- Holds a truck's charging contacts on its steel side panel and keeps them apart electrically.
- Datum: centre of a window in the panel, 70 wide and 112 high; x across, y up.
- Fixing points: M6 threads in the frame behind, at (-51, -14) and (52, -14).
- Two contact bars, 106 x 24, lie flat on the outside, centred at y ±39.
- Two pilot contacts, 40 x 20, are centred at (±33, 9), with screws 10 either side of their middles. Their leads start from the inner screws.
- Two copper posts of 15.8 diameter carry the current inwards at (-19, -39) and (19, 39).
- The bars' second screws, M6, are at (19, -39) and (-19, 39).
- 24 V, 100 A per bar; charger brushes press on the bars.
- Screws must stay tight for years.
- 200 a year.

This is an insulator that gets pressed and screwed, so it is cut from 15 mm acetal plate, which is tough and takes threads. At 132 x 124 it covers the window on all sides and leaves at least 11 mm beyond the bars.

Plastic creeps under a tight screw. The two fixing points and the bars' M6 screws therefore have 9 mm holes for steel sleeves, which take the clamping force. The current posts pass through 16 mm holes and do the same for their own screws. Both fixing points lie in the gap below the pilot contacts, clear of everything live.

The pilots' inner screws go right through, because they carry the leads. The outer ones would end against the steel panel, so they get blind M4 threads 10 deep. The drill stops 3 mm short of the back and leaves them insulated.

In plain 4.5 holes the pilots' inner screws would miss the need to stay tight for years: they would squeeze the bare plastic, and a loose one can break the pilot circuit and stop the charging. Their two holes are therefore 6 wide, for steel sleeves, 6 outside, 4.3 inside and 15 long. The outer screws only keep the contacts from turning, so a locking patch on their threads is enough.

The model, in CadQuery:

```python
"""Charge block."""

import cadquery as cq

WALL_Y = 338
TUBE = 30
POST_Y = (220, WALL_Y - TUBE / 2)
POST_HOLES = (476, 760, 1130)
SLEEVE_D = 9
PILOT_SLEEVE_D = 6  # steel sleeves take the force of the pilots' inner screws past the plastic
CHARGE_Y, CHARGE_Z, CHARGE_BLOCK, CHARGE_BAR, CHARGE_ROWS, CHARGE_STUDS = 271, 490, (132, 124, 15), (106, 24, 8), 78, 38
CHARGE_POST_D = 16
PILOT, PILOT_UP, PILOT_PITCH, PILOT_THREAD = (40, 20), 9, 20, 10  # two small contacts between the bars tell that the charger is docked
PILOT_X = (CHARGE_BAR[0] - PILOT[0]) / 2
SIDES = (-1, 1)


def pairs(points):
    return [(s * x, y) for s in SIDES for x, y in points]


def charge_studs(sense):
    """A stud of each bar: 1 those that clamp the posts, -1 those that only hold."""
    return [(sense * s * CHARGE_STUDS / 2, s * CHARGE_ROWS / 2) for s in SIDES]


def pilot_screws(sense):
    """A screw of each pilot contact: -1 the inner ones, which take its lead, 1 the outer."""
    return pairs([(PILOT_X + sense * PILOT_PITCH / 2, PILOT_UP)])


def charge_mounts():
    return [(y - CHARGE_Y, POST_HOLES[0] - CHARGE_Z) for y in POST_Y]


def make_charge_block():
    return (
        cq.Workplane("XY")
        .box(*CHARGE_BLOCK, centered=(True, True, False))
        .edges("|Z")
        .fillet(8)
        .faces(">Z")
        .workplane(origin=(0, 0, 0))
        .pushPoints([*charge_studs(-1), *charge_mounts()])
        .hole(SLEEVE_D)
        .faces(">Z")
        .workplane(origin=(0, 0, 0))
        .pushPoints(charge_studs(1))
        .hole(CHARGE_POST_D)
        .faces(">Z")
        .workplane(origin=(0, 0, 0))
        .pushPoints(pilot_screws(-1))
        .hole(PILOT_SLEEVE_D)
        .faces(">Z")
        .workplane(origin=(0, 0, 0))
        .pushPoints(pilot_screws(1))
        .cboreHole(3.3, 4, PILOT_THREAD, depth=PILOT_THREAD + 2)
    )


result = make_charge_block()
```
